- Bumper for the outer side of a robot's shoulder drive, where it brushes door frames.
- Datum: the drive's axis, and the point on it where the arm's centreline crosses.
- Drive: anodised aluminium cylinder, 84 mm across. One housing spans from 26.5 mm on one side of the datum point to 20.5 mm on the other. Beyond it lie other housings that must stay removable.
- The arm's bracket sweeps round the drive with its inner face 45 mm from the axis, and passes over the bumper.
- No screws into the drive: its wall is pocketed.
- Must let the drive lose heat.
- Two per robot, so 100 a year.

Between the drive at 42 mm radius and the sweeping bracket at 45 there are only 3 mm. The guard is 2 mm thick, which leaves 1 mm of air.

A full shell would blanket the motor, so it is an open figure: a ring 56 mm across with two crossed ribs, all 5 mm wide. Most of the housing stays bare. The ribs catch a door edge from any direction.

It is curved to the drive, with 0.05 mm on the diameter for the bond line, and glued to the one housing under its middle. The ring's ends reach over the neighbouring housings but stay free of glue there, so the drive still opens with the guard in place: the neighbours draw off along the axis from under it.

PA12 gives under a knock where aluminium would dent the housing. Printing makes the curved back directly, without a tool.

CAD program (CadQuery, mm):

```python
"""Shoulder guard."""

import cadquery as cq

BOND = 0.05
R20_D = 84
GUARD_D = 56
GUARD_RIB = 5
GUARD_T = 2


def make_shoulder_guard():  # a ring with crossed ribs on the outer side of the roll drive, whose axis is y
    part = cq.Workplane("XY").circle(GUARD_D / 2).circle(GUARD_D / 2 - GUARD_RIB).extrude(R20_D)
    rib = cq.Workplane("XY").rect(GUARD_D - GUARD_RIB, GUARD_RIB).extrude(R20_D)
    for turn in (45, 135):
        part = part.union(rib.rotate((0, 0, 0), (0, 0, 1), turn))
    shell = (
        cq.Workplane("XZ")
        .circle(R20_D / 2 + GUARD_T)
        .circle((R20_D + BOND) / 2)
        .extrude(GUARD_D, both=True)
    )
    return part.intersect(shell)


result = make_shoulder_guard()
```
